A bar code scanner on a robot's picking tool is aimed by hand about an upright hinge, then locked with one M3 screw. You design the fixed half.

Datum: the hinge axis, heights downward from the screw head's seat. The tool block's flat side is 13 mm from the axis. It is 24 mm wide, from 6 mm on one side of the axis to 18 mm on the other. On the wider side it has two M3 threads, 12.5 mm from the axis, at heights 5 and 15.

The moving half has two fingers, each 3.94 mm thick, at heights 3.03 to 6.97 and 10.03 to 13.97, rounded to 6 mm radius, with 3.4 mm holes. On the wider side, from 8 to 19 mm off the axis, a body joins them; its side toward the block is 6 mm from the axis. The screw is 20 mm long.

Scanner and plate weigh about 150 g, 20 mm off the axis, and must keep their aim at 20 m/s². At most 3,000 a year, as not every arm gets this tool.

Friction must hold 0.15 kg × 20 m/s² × 20 mm = 0.06 Nm. Three ears round the two fingers give four friction faces. But the screw must first bend the top ear through the 0.06 mm of play in its slot. The ear is 12 mm wide, 3 mm thick and 7 mm long from foot to axis, so this takes up to 3 × 69,000 MPa × 27 mm⁴ × 0.06 mm / (7 mm)³ = 980 N. The screw is therefore tightened to 1.2 Nm, which gives about 2000 N. If only half of the other 1000 N reaches the fingers, and on two faces, it holds 2 × 0.15 × 500 N × 4 mm = 0.6 Nm, ten times the need. The finger stops the ear, so a slight set there only takes up play.

The slots are 4 mm, 0.06 mm wider than the fingers, so the 3 mm upper ears need to flex only slightly. The lowest ear is 6 mm thick and threaded, so no loose nut is needed; the hole above it is 3.4 mm.

A 6 mm foot covers the block's width. Its two screws sit in counterbores 6.5 mm across and 3.3 mm deep, beside the ears, where a key reaches them before the moving half goes in; its body then lies over them, 1 mm from the foot. A 3 mm fillet joins ears and foot.

The fork is milled from 6061 bar: two slots and a few holes don't justify a mould for a part that only some arms need. It is tumbled and anodised black.

CAD program (CadQuery, mm):

```python
"""Knuckle fork. Three ears on a foot. The screw is threaded in the lowest, and squeezes the others on the moving half's fingers.

z is up. The hinge axis stands at x = 36, y = -6, and the screw head's seat, the brief's height 0, is at z = -19.
"""

import cadquery as cq

CLEARANCE = {2.5: 2.9, 3: 3.4, 4: 4.5, 5: 5.5, 6: 6.6, 8: 8.5}
BLOCK = (46, 24, 69)
KNUCKLE_AT, KNUCKLE_R, KNUCKLE_H = (36, -6, -19), 6, 20  # top of the upright hinge that aims the scanner
EAR_T = 3
EAR_GAP = 4
EAR_FILLET = 3
FORK_T = 6
FORK_HOLES, FORK_SINK = [(6.5, -24), (6.5, -34)], (6.5, 3.3)  # in the block's side

FORK_FACE = BLOCK[0] / 2 + FORK_T
FORK_SLOTS = [KNUCKLE_AT[2] - EAR_T - EAR_GAP / 2 - k * (EAR_T + EAR_GAP) for k in (0, 1)]
FORK_GRIP = 2 * (EAR_T + EAR_GAP)


def fork_plan():
    x, y, z = KNUCKLE_AT
    return (
        cq.Workplane("XY", origin=(0, 0, z))
        .moveTo(FORK_FACE - FORK_T, -BLOCK[1] / 2)
        .lineTo(x, y - KNUCKLE_R)
        .threePointArc((x + KNUCKLE_R, y), (x, y + KNUCKLE_R))
        .lineTo(FORK_FACE + EAR_FILLET, y + KNUCKLE_R)
        .tangentArcPoint((FORK_FACE, y + KNUCKLE_R + EAR_FILLET), relative=False)
        .lineTo(FORK_FACE, BLOCK[1] / 2)
        .lineTo(FORK_FACE - FORK_T, BLOCK[1] / 2)
        .close()
    )


slots = (
    cq.Workplane("XY")
    .pushPoints([(FORK_FACE, 0, z) for z in FORK_SLOTS])
    .box(3 * KNUCKLE_R, BLOCK[1], EAR_GAP, centered=(False, True, True))
)

fork = (
    fork_plan()
    .extrude(-KNUCKLE_H)
    .cut(slots)
    .copyWorkplane(cq.Workplane("XY", origin=(0, 0, KNUCKLE_AT[2])))
    .pushPoints([KNUCKLE_AT[:2]])
    .cboreHole(3, CLEARANCE[3], FORK_GRIP)
    .copyWorkplane(cq.Workplane("YZ", origin=(FORK_FACE, 0, 0)))
    .pushPoints(FORK_HOLES)
    .cboreHole(CLEARANCE[3], FORK_SINK[0], FORK_SINK[1])
)

result = fork
```
